Two of these uprights, left and right as seen from behind, carry the front of a robot's pedestal and hold parts of its cabinet. Heights are from the post's middle.

- It stands between two welded steel plates 907 mm apart, in a 100 mm square place.
- Outer face: two 2 mm sheets meet on its centre line. Each has 9 mm holes for M8 screws, 15 mm from that line, at heights 0 and ±403.
- Front face, right post only: a backplate with 9 mm holes, 13 mm inward of the centre line, at heights ±200.
- Inner face, left post: a cable clamp on an M6 stud at the middle, and a connector held by M5 screws at -72 and -238.
- Inner face, right post: a resistor held by M5 screws at +72 and +238.
- Load at the top: 1.6 kN sideways and 3 kN along the post.
- 240 a year. The backs of the faces cannot be reached.

With no access behind the faces, every screw needs its thread in the post itself. That settles the wall: S235 square tube, 100 x 100 x 8 mm, gives M8 more than six turns. A 4 mm wall would give three.

Strength is then ample. With both ends welded, 1.6 kN sideways bends the post by 1.6 x 907 / 2 = 730 N m, or about 10 MPa on a section modulus near 75 cm³.

The tube is sawn to 907 mm and drilled and tapped in a jig. The left and right fittings lie at equal distances below and above the middle, so one post serves both sides when it is turned end over end. The outer face's holes are symmetrical and fit either way. The price is a few unused threads: the backplate's two on the left post, and the clamp's on the right.

The part in FreeCAD (millimetres):

```python
"""Front post."""

import FreeCAD as App
import Part
from FreeCAD import Vector

CENTRE = [(0, 0)]


def grid(us, vs):
    return [(u, v) for u in us for v in vs]


def both(v):
    return (-v, v)


TOP_Z = 1055  # mounting face of the arm
BASE_TUBE = 90
DECK_T = 10
DECK_Z = BASE_TUBE + DECK_T
SHEET = 2
CELL_Y = 240
POST, POST_WALL, END_T = 100, 8, 24  # both end plates are faced after welding
FRAME_Y = CELL_Y - SHEET
POST_L = TOP_Z - DECK_Z - 2 * END_T
LEVELS = (-403, 0, 403)  # panel screws above and below the middle
SEAM_SCREW = 15
POST_UNIT_L, POST_UNIT_Z, EAR = 150, 155, 8  # on the front posts' inner faces: the harness's connector below the middle, the braking resistor above it
POST_UNIT_SCREWS = grid((0,), both(POST_UNIT_L / 2 + EAR))
BACK_Y = 200
BACK_FEET, BACK_LEVELS = grid((-760, -480), (BACK_Y - 25,)), both(200)
AXES = {"x": Vector(1, 0, 0), "y": Vector(0, 1, 0), "z": Vector(0, 0, 1)}


def spot(axis, at, level):
    return Vector(*{"x": (level, *at), "y": (at[0], level, at[1]), "z": (*at, level)}[axis])


def rounds(axis, at, d, start, end):
    """Cylinders along an axis."""
    way = AXES[axis] * (1 if end > start else -1)
    return [Part.makeCylinder(d / 2, abs(end - start), spot(axis, p, start), way) for p in at]


def rounded_bar(side, radius, length):
    """Square bar along z, about its middle, with rounded corners."""
    bar = Part.makeBox(side, side, length, Vector(-side / 2, -side / 2, -length / 2))
    corners = [e for e in bar.Edges if abs(e.CenterOfMass.z) < 1e-3]
    return bar.makeFillet(radius, corners)


def tube(side, wall, length):
    """Cold-formed square hollow section along z, about its middle."""
    return rounded_bar(side, 2 * wall, length).cut(rounded_bar(side - 2 * wall, wall, length))


def drilled_tube(side, wall, length, cuts):
    tools = [tool for cut in cuts for tool in rounds(*cut)]
    return tube(side, wall, length).cut(tools)


# axis, at, d, top, floor
FRONT_POST_CUTS = [("y", grid(both(SEAM_SCREW), LEVELS), 8, -POST / 2, POST_WALL - POST / 2),
                   ("x", grid((FRAME_Y - POST / 2 - BACK_FEET[0][1],), BACK_LEVELS), 8, -POST / 2, POST_WALL - POST / 2),
                   ("y", CENTRE, 6, POST / 2, POST / 2 - POST_WALL),
                   ("y", [(x, z - POST_UNIT_Z) for x, z in POST_UNIT_SCREWS], 5, POST / 2, POST / 2 - POST_WALL)]


def make_front_post():
    return drilled_tube(POST, POST_WALL, POST_L, FRONT_POST_CUTS)


result = make_front_post()
Part.show(result)
```
